A worn varistor heats up, and a low-melting solder joint must feel that heat and let go; the conductor asked for here collects the current from the disc's front face and offers the surface for that joint. The disc is 34 mm square. Measured from its centre and front face, a strip's foot, 3.5 mm wide and 7 mm long, comes down at 0.75 mm to one side and 8.4 mm up, over 0.25 mm of solder whose underside lies 3.0 mm above the face. Resin will fill the space to 1.2 mm above the face. Surges reach 40 kA, 8/20 µs, or about 20,000 A²s.

The joint should follow the disc's temperature closely, so the land is part of the electrode itself. There is no second joint between ceramic and solder. Copper carries both heat and surge. I stamp the piece from 0.5 mm sheet and tin it.

The plate is 30 mm square, 2 mm inside the disc's edge all round, with four 4 mm holes for the flux. A tab 7 mm wide is lanced out of it and rises at 45° to a land whose flat is about 3.5 mm long, the width of the strip's foot. The land's top is 3.0 mm above the disc, so it stands 1.8 mm clear of the resin.

The tab has 3.5 mm² and warms by about 8 K in the largest surge. It is soft, so a gauge can press the land to its exact height at assembly.

The part in build123d (millimetres):

```python
"""Front electrode. Its lanced tab is the solder land; a gauge presses the soft tab to its height above the disc.

The disc's centre is at X 1, Y 40.1 and its front face at Z -2.7. X runs to the side where the strip's foot lies, Y up, Z out of the face.
"""

from math import sqrt
from build123d import *

POLE = 18
HALF = POLE / 2
PLAY = 0.2
BLADE_Z = 1
BLADE_T = 1
CASE_Z = HALF - 0.1
SKIN = 1.2
ROOM_Z = CASE_Z - SKIN
DISC_T = 4.5
DISC_X = 1
DISC_Y = 40.1
PLATE = 30
PLATE_T = 0.5
PLATE_R = 0.6
PLATE_CORNER = 2
VENT_D = 4
VENT_PITCH = 19
TAB_W = 7
LAND_X = (0, 3.8)
LAND_Y = 48.5
DISC_Z, DECK_Z = -ROOM_Z + PLATE_T, BLADE_Z - BLADE_T / 2
FRONT_Z, LAND_Z = DISC_Z + DISC_T, DECK_Z - PLAY
LANCE_H = LAND_Z - PLATE_T - FRONT_Z
LANCE_ROOT, LANCE_L = LAND_X[1] + LANCE_H, LAND_X[1] - LAND_X[0] + LANCE_H * sqrt(2)
LANCE_PATH = [(x, FRONT_Z + PLATE_T / 2 + z) for x, z in [(LANCE_ROOT + 1, 0), (LANCE_ROOT, 0), (LAND_X[1], LANCE_H), (LAND_X[0], LANCE_H)]]
LAP_Y = (LAND_Y - TAB_W / 2, LAND_Y + TAB_W / 2)
CUT = Mode.SUBTRACT


def level(z):
    return Plane.XY.offset(z)


def patch(x0, x1, y0, y1, mode=Mode.ADD):
    """A rectangle by its edges, in the open sketch."""
    with Locations(((x0 + x1) / 2, (y0 + y1) / 2)):
        Rectangle(abs(x1 - x0), abs(y1 - y0), mode=mode)


def bent(path, thickness, radius):
    """The section of a strip that is bent along its middle line."""
    with BuildLine() as middle:
        FilletPolyline(path, radius=radius + thickness / 2)
    with BuildSketch() as section:
        for edge in middle.edges():
            trace(edge, thickness)
    return section.sketch


def electrode(z):
    """A plate with four holes that let the flux out."""
    with BuildPart() as plate:
        with BuildSketch(level(z)), Locations((DISC_X, DISC_Y)):
            RectangleRounded(PLATE, PLATE, PLATE_CORNER)
            with GridLocations(VENT_PITCH, VENT_PITCH, 2, 2):
                Circle(VENT_D / 2, mode=CUT)
        extrude(amount=PLATE_T)
    return plate.part


with BuildPart() as plate:
    add(electrode(FRONT_Z))
    with BuildSketch(level(FRONT_Z)):
        patch(LANCE_ROOT - LANCE_L, LANCE_ROOT, *LAP_Y)
    extrude(amount=PLATE_T, mode=CUT)
    with BuildSketch(Plane.XZ.offset(-LAND_Y)):
        add(bent(LANCE_PATH, PLATE_T, PLATE_R))
    extrude(amount=TAB_W / 2, both=True)

result = plate.part
```
